A model catamaran's sail winch hangs under a thin sandwich platform. This part sits inside the sandwich and gives the winch something solid to hold on to.

- The skins are 0.8 mm plywood, 8 mm apart.
- The winch case, 40 x 20 mm, comes up through the bottom skin and reaches 7.2 mm into the gap.
- Its tabs bear on the skin from below. Their four holes lie at ±24 mm along and ±5 mm across from the middle of the case, and take 2.9 mm tapping screws that reach 6.2 mm past the skin.
- The winch shaft stands 10 mm from the middle of the case, along its length.
- At stall the gear pushes the shaft with 176 N along the case and 64 N across it, and twists the case with 1.2 N·m.
- Stay within 17 mm of the case's centreline on either side; the mast's socket and another screw lie beyond.
- Damp surroundings, up to 40 °C. One a year.

The screws need a thread in something that won't crumble or split, close to the edge of a window. Foam can't hold them, and plywood could split where only 2.5 mm is left between hole and case. I print a frame in PA12, 60 x 28 mm and the full 8 mm thick, so it can be bonded to both skins.

The window is 40.6 x 20.6 mm, which leaves 0.3 mm round the case. That gives 3.7 mm rails along the sides and 9.7 mm at the ends, where the screws go.

The four holes are 2.3 mm pilots, right through. At stall the worst screw takes about 48 N along the case and 34 N across it. On 2.9 x 6.2 mm of nylon that is about 3 MPa.

The part in build123d (millimetres):

```python
"""Winch mount, drawn where it sits in the boat: x to port from the centre plane, y aft, z up from the bottom skin's upper face.
The winch shaft is at (0, 534.2) and the middle of the case at (10, 534.2)."""

from build123d import *

SIDES = (-1, 1)
CORE_T = 8
WINCH_MOUNT = (60, 28)
SERVO = (20, 40, 27)
SERVO_SHAFT = 10
SERVO_HOLES = (10, 48)
SERVO_SCREWS = [(x * SERVO_HOLES[0] / 2, SERVO[1] / 2 - SERVO_SHAFT + y * SERVO_HOLES[1] / 2) for y in SIDES for x in SIDES]
MAST_Y = 507
SAIL_MODULE = 0.8
WHEEL_TEETH = 51
WINCH_TEETH = 17
WINCH_Y = MAST_Y + SAIL_MODULE * (WHEEL_TEETH + WINCH_TEETH) / 2
WINCH_MIDDLE = (SERVO[1] / 2 - SERVO_SHAFT, WINCH_Y)
PILOT_29 = 2.3
CUT = Mode.SUBTRACT


def winch_screws():
    return [(y, WINCH_Y - x) for x, y in SERVO_SCREWS]


with BuildPart() as mount:
    with BuildSketch():
        with Locations(WINCH_MIDDLE):
            RectangleRounded(*WINCH_MOUNT, 2)
            Rectangle(SERVO[1] + 0.6, SERVO[0] + 0.6, mode=CUT)
        with Locations(*winch_screws()):
            Circle(PILOT_29 / 2, mode=CUT)
    extrude(amount=CORE_T)

result = mount.part
```
